- **Purpose:** closes the top of a small centrifuge rotor over six open sample tubes, and stays in by itself during a run.
- **Rim of the rotor, depths from its top face:** the opening is 22.06 mm at a rounded lip. Below the lip the wall widens at 15° to 22.3 mm, about 0.6 mm down. Both are held to ±0.02 mm. From there a seat slopes inwards and down at 15°.
- **Below the seat:** the tubes' mouths end 0.1 mm under it. The middle is open, 12.7 mm across, to 6.8 mm down.
- **Speed:** 92,000 rpm, so it must be balanced.
- **Handling:** gloved fingers put it in and free it, with 20 N at most. A stylus may lift the edge.
- **Exposure:** spilt sample, detergent, water and 70% ethanol, at 2 to 40 °C.
- **Yearly need:** 500.

A plain flat disc does the whole job. At 22.45 mm it is about 0.4 mm wider than the lip and 0.15 mm wider than the groove behind it. It must be dished to go in, and it then stays bowed with its edge pressed against the wall. Spin pushes that edge outwards and seats it harder.

LDPE bends this far without cracking and stands the cleaning agents. At 0.25 mm thick it should snap in at about 3 N. Some 15 N beside the centre should open a gap for a stylus. These forces are estimates and need a trial, above all with the largest disc when warm.

There is no tab, because one would put the disc out of balance.

The fit depends on the diameter, which is held to ±0.03 mm. The disc is routed from sheet on a vacuum plate. That gives a clean round edge, leaves no adhesive on the disc, and needs no special tool for 500 a year.

The part in build123d (millimetres):

```python
"""Cap."""

from build123d import *

RIM_D = 22
CAP_D, CAP_T = RIM_D + 0.45, 0.25  # a flat disc that stays bowed under the rim; thin enough for a finger to draw its edge clear
UP = (Align.CENTER, Align.CENTER, Align.MIN)

with BuildPart() as cap:
    Cylinder(CAP_D / 2, CAP_T, align=UP)

result = cap.part
```
